The lower shell of a toy robot's head also forms its joint to the neck. A child tilts the head by hand, lifts the toy by it (3.4 N) and may push it with 50 N.

Datum: the tilt axis; x forward, z up, y from the centre (mm).
- Neck link: 13.6 wide, end radius 11, with trunnions 7 across reaching to y ±9.9. It hangs down and must swing at least 75° rearward and 30° forward, then stop.
- A clamp closes the joint from above: underside z 14, two 2.2 screws at y ±13.3. Its two legs, 6.2 wide at y ±8.2 to ±9.7, reach down to the trunnions and hold them from above.
- Upper shell: meets this part at z 19.2 behind; outline x -32 to 35.6, roof at z 31, 57 wide. Its 4.6 bosses end at z 12.8, at x 25.5 and -20, y ±18; 2.2 screws from below.
- An inner body rests inside at z 9.
- Wires enter with the link.
- White, visible all round.
- 100,000 a year.

Lifting the toy is the everyday load, so the trunnions lie in seats that are closed below and open above. The neck's pull then goes into plastic, and the clamp's screws are spared it: they carry the head's own weight and any push down on it.

The seats are in two ears under the shell, 4.5 thick, with 7.2 pockets. The pockets are blind, so no hole shows outside. Solid ears would be 4.5 thick beside and below them on a 1.6 shell, and their white outer faces would show sink marks. So each ear is hollowed from below on the link's side, which leaves about 1.6 outside and 1.6 round the seat. Its foot is straight, so that the hollow draws; what shows is a gap of 3 beside the link. The seat's wall meets the outer one at its full 1.6, for strength. The usual 60% would be about 1, so a faint line may still show there, and the first mouldings must be checked for it. At the front stop, 50 N at 47 mm puts about 390 N on the slot's edge, because the link bears there with a lever of only 6 mm. The trunnions push back about as hard, with some 200 N on each seat, and the hollows leave the seats' walls only 1.6 thick. Edge and seats must both be tested.

The link drops in through a slot from x -18 to 12.5. The slot's ends are the stops: they allow about 78° rearward and 33° forward, with no extra part.

ABS at 1.6 wraps the head up to the rear seam. A hollow block below the floor stiffens the slot's sides and front end and makes room for the clamp's legs. The slot's rear end lies 1.4 behind the block, in bare 1.6 floor. The link's lever there is 16 mm, so 50 N at 47 mm puts about 146 N on that edge, which must be tested too. Screw cups take the upper shell's bosses 0.8 deep, which lines up the seam. Everything draws vertically.

CAD program (CadQuery, mm):

```python
"""Head bottom."""

import math
import cadquery as cq

SIDES = (1, -1)
WALL = 1.6
DRAFT, LEAST_DRAFT = 1, 0.6
FAR = 200  # reach of a cutting sketch
PILOT_D, PILOT_L, CLEAR_D, HEAD_ROOM_D = 1.7, 6.4, 2.4, 4.8
BOSS_D, CUP_D, SEAT, SPIGOT = 4.6, 7.2, 1.4, 0.8  # SEAT: plastic under a head; SPIGOT: how far a boss enters its socket
PIVOT_D = 7
HEAD_X, HEAD_Y, HEAD_Z, HEAD_R = (-20.5, 35.6), 28.5, 19.2, 11.8
HEAD_FLOOR = HEAD_Z - HEAD_R
EAR_R, EAR_Y, SLOT_X = 10.4, (7, 11.5), (-18, 12.5)
BLOCK_Z, STEP_Z, STEP_D = 2.2, 1, 30.4
HEAD_SCREWS, HEAD_SCREW_Z = [(x, s * 18) for x in (25.5, -20) for s in SIDES], 12.8
CLAMP_Y = 13.3
CLAMP_Z = 14


def tan(degrees):
    return math.tan(math.radians(degrees))


def post(points, d, root, tip, draft=DRAFT):
    """A round post or hole along Z at each point, d across at its tip and wider at its root."""
    height = abs(tip - root)
    start, direction = cq.Vector(0, 0, root), cq.Vector(0, 0, tip - root)
    if draft:
        solid = cq.Solid.makeCone(d / 2 + height * tan(draft), d / 2, height, start, direction)
    else:
        solid = cq.Solid.makeCylinder(d / 2, height, start, direction)
    return cq.Workplane("XY").pushPoints(points).eachpoint(lambda loc: solid.moved(loc))


def cored(points, d, mouth, end, lead=0.3):
    """A deep hole with draft along Z at each point; it is d across 2 mm inside its mouth."""
    core = post(points, d - 2 * (abs(end - mouth) - 2) * tan(LEAST_DRAFT), mouth, end, LEAST_DRAFT)
    return core.union(post(points, d, mouth, mouth + math.copysign(lead, end - mouth), 40))


def flat(z, x, y, grow=0.0, r=0.0):
    """A rectangle at height z between the bounds x and y."""
    sketch = cq.Sketch().rect(abs(x[1] - x[0]) + 2 * grow, abs(y[1] - y[0]) + 2 * grow)
    if r:
        sketch = sketch.vertices().fillet(r + grow)
    return sketch.moved(cq.Location(cq.Vector(sum(x) / 2, sum(y) / 2, z)))


def block(x, y, root, tip, draft=DRAFT, r=0.0):
    """A block or pocket with the bounds x and y at its tip, wider at its root."""
    wide = flat(root, x, y, abs(tip - root) * tan(draft), r)
    return cq.Workplane("XY").placeSketch(wide, flat(tip, x, y, r=r)).loft(ruled=True)


def both(half):
    return -half, half


TRUNNION_Z = 9.9


def head_cover(way):
    """The plate that wraps the head from above (1) or below (-1) to the seam at the back."""
    rear, front = HEAD_X
    outer, inner = HEAD_Z + way * HEAD_R, HEAD_Z + way * (HEAD_R - WALL)
    mid_outer, mid_inner = HEAD_R * math.sqrt(0.5), (HEAD_R - WALL) * math.sqrt(0.5)
    return (
        cq.Workplane("XZ", origin=(0, HEAD_Y + 1, 0))
        .moveTo(rear, outer)
        .lineTo(front - 0.3, outer)
        .lineTo(front, inner)
        .lineTo(rear, inner)
        .threePointArc((rear - mid_inner, HEAD_Z + way * mid_inner), (rear - HEAD_R + WALL, HEAD_Z))
        .lineTo(rear - HEAD_R, HEAD_Z)
        .threePointArc((rear - mid_outer, HEAD_Z + way * mid_outer), (rear, outer))
        .close()
        .extrude(2 * (HEAD_Y + 1))
        .intersect(block((-40, front), both(HEAD_Y - 0.1), HEAD_Z, outer + way * 0.1, r=1))
    )


def head_tub():
    """The hollow in the block under the head."""
    return block((-13.8, 15.3), both(14.6), HEAD_FLOOR + WALL, BLOCK_Z + 1.5, 17, 0.6)


def neck_slot(foot):
    return block(SLOT_X, both(EAR_Y[0] - 0.05), foot, HEAD_FLOOR + WALL, LEAST_DRAFT)


deck = HEAD_FLOOR + WALL

# in an ear, open below and toward the link; it ends at the step
hollow = block(
    both(EAR_R + 1), (EAR_Y[0] - 1, EAR_Y[1] - WALL - 0.1), -EAR_R - 1, STEP_Z + 0.5, LEAST_DRAFT
)
# leaves a wall round the trunnion's seat
seat_d = PIVOT_D + 0.2 + 2 * WALL
hollow = hollow.cut(
    cq.Workplane("XZ", origin=(0, FAR, 0)).center(0, 5).slot2D(10 + seat_d, seat_d, 90).extrude(2 * FAR)
)

ear_sides = (
    cq.Workplane("YZ", origin=(-FAR, 0, 0))
    .polyline(
        [
            (EAR_Y[1] - 0.1, -EAR_R - 0.2),
            (EAR_Y[1] + 0.1, BLOCK_Z + 0.5),
            (EAR_Y[0], BLOCK_Z + 0.5),
            (EAR_Y[0] + 0.15, -EAR_R - 0.2),
        ]
    )
    .close()
    .extrude(2 * FAR)
)
ear = (
    cq.Workplane("ZX", origin=(0, EAR_Y[0] - 1, 0))
    .circle(EAR_R)
    .extrude(EAR_Y[1] - EAR_Y[0] + 2)
    .union(block(both(EAR_R - 0.1), (EAR_Y[0] - 1, EAR_Y[1]), BLOCK_Z + 0.5, 0, 2))
    .intersect(ear_sides)
    .cut(hollow)
)

bottom = (
    head_cover(-1)
    .union(block((-15, 16.5), both(15.8), HEAD_FLOOR + 0.5, BLOCK_Z, 17, 1.5))
    .union(post([(0, 0)], STEP_D, BLOCK_Z + 0.5, STEP_Z, 17))
    .union(ear)
    .union(ear.mirror("XZ"))
    .cut(head_tub())
    .cut(neck_slot(STEP_Z - 0.1))
)

# trunnion seats, clamp bosses and screw cups
clamps = [(0, CLAMP_Y), (0, -CLAMP_Y)]
trunnion = (
    cq.Workplane("ZX", origin=(0, -TRUNNION_Z - 0.25, 0))
    .circle(PIVOT_D / 2 + 0.1)
    .extrude(2 * TRUNNION_Z + 0.5)
)
bottom = (
    bottom.union(post(clamps, BOSS_D, BLOCK_Z + 1, CLAMP_Z))
    .cut(cored(clamps, PILOT_D, CLAMP_Z, CLAMP_Z - PILOT_L))
    .cut(trunnion)
    .cut(block(both(PIVOT_D / 2 + 0.1), both(TRUNNION_Z + 0.25), deck, 0))
    .union(post(HEAD_SCREWS, CUP_D - 0.2, deck - 0.5, HEAD_SCREW_Z + SPIGOT))
    .cut(post(HEAD_SCREWS, HEAD_ROOM_D - 0.3, HEAD_FLOOR, HEAD_SCREW_Z - SEAT))
    .cut(post(HEAD_SCREWS, BOSS_D + 0.15, HEAD_SCREW_Z + SPIGOT, HEAD_SCREW_Z, 0))
    .cut(post(HEAD_SCREWS, CLEAR_D, HEAD_FLOOR, HEAD_SCREW_Z, 0))
)

result = bottom
```
